This sheet is stacked 18 mm high to form the stator core of a drone outrunner. We build 6,000 motors a year.

The core is bonded on a hub 56.94 mm in diameter and keyed by a 2 mm pin centred on 28.5 mm radius. Outside it turn forty magnets, 5.6 mm wide, whose inner faces lie on an 84 mm circle; keep 0.4 mm or more of running gap. At 4,880 rpm the field alternates at 1,627 Hz.

The winding scheme needs 36 teeth, each with five turns of a wire bundle 1.3 mm wide. The bundle is wound in from outside, after the stack has had a 0.15 mm insulating coat. Peak torque is 5.9 N m. The motor is open to damp air.

At 1,627 Hz eddy currents set the thickness: 0.2 mm strip (NO20, worked at the shop's M270-35A settings). Half a million sheets a year justify a progressive die. The strip comes coated with bonding varnish, which insulates each sheet and joins the stack in the oven.

The outside is 83 mm, for a 0.5 mm air gap. The slot mouth is 2.4 mm, or 2.1 mm once coated, so the 1.3 mm bundle passes with room to spare. Teeth are 2.8 mm wide with parallel flanks, and their 0.8 mm shoes spread out to gather flux and hold the coils in. The yoke behind them is 2 mm.

The bore is 57 mm with a band of +0.05 and -0.035, leaving a bond line on the hub. A half-round notch takes the pin. Slot corners have 0.3 mm radii.

The part in CadQuery (millimetres):

```python
"""Stator lamination."""

import math

import cadquery as cq

GLUE = 0.03  # bond line
STATOR_D = 83
TEETH = 36
STATOR_BORE = 57
YOKE_D = 61
TOOTH_W, SHOE_T, SLOT_MOUTH, SLOT_FILLET = 2.8, 0.8, 2.4, 0.3
LAMINATION_T = 0.2
PIN_D = 2
TOOTH_PITCH = 360 / TEETH


def stator_slot():
    """Corners of the winding slot between two teeth, on +x."""
    a = math.radians(TOOTH_PITCH / 2)

    def flank(r):
        return (
            r * math.cos(a) + TOOTH_W / 2 * math.sin(a),
            r * math.sin(a) - TOOTH_W / 2 * math.cos(a),
        )

    root, tip = flank(YOKE_D / 2), flank(STATOR_D / 2 - SHOE_T)
    side = [root, tip, (tip[0], SLOT_MOUTH / 2), (STATOR_D / 2 + 1, SLOT_MOUTH / 2)]
    return [(x, -y) for x, y in side] + side[::-1]


slot = (
    cq.Workplane("XY")
    .polyline(stator_slot())
    .close()
    .extrude(LAMINATION_T)
    .edges("|Z")
    .fillet(SLOT_FILLET)
    .val()
)

pin = (
    cq.Workplane("XY")
    .moveTo(STATOR_BORE / 2, 0)
    .circle(PIN_D / 2 + GLUE)
    .extrude(LAMINATION_T)
)

lamination = (
    cq.Workplane("XY")
    .circle(STATOR_D / 2)
    .circle(STATOR_BORE / 2)
    .extrude(LAMINATION_T)
    .polarArray(0, TOOTH_PITCH / 2, 360, TEETH)
    .eachpoint(lambda loc: slot.moved(loc), combine="cut")
    .cut(pin)
)

result = lamination
```
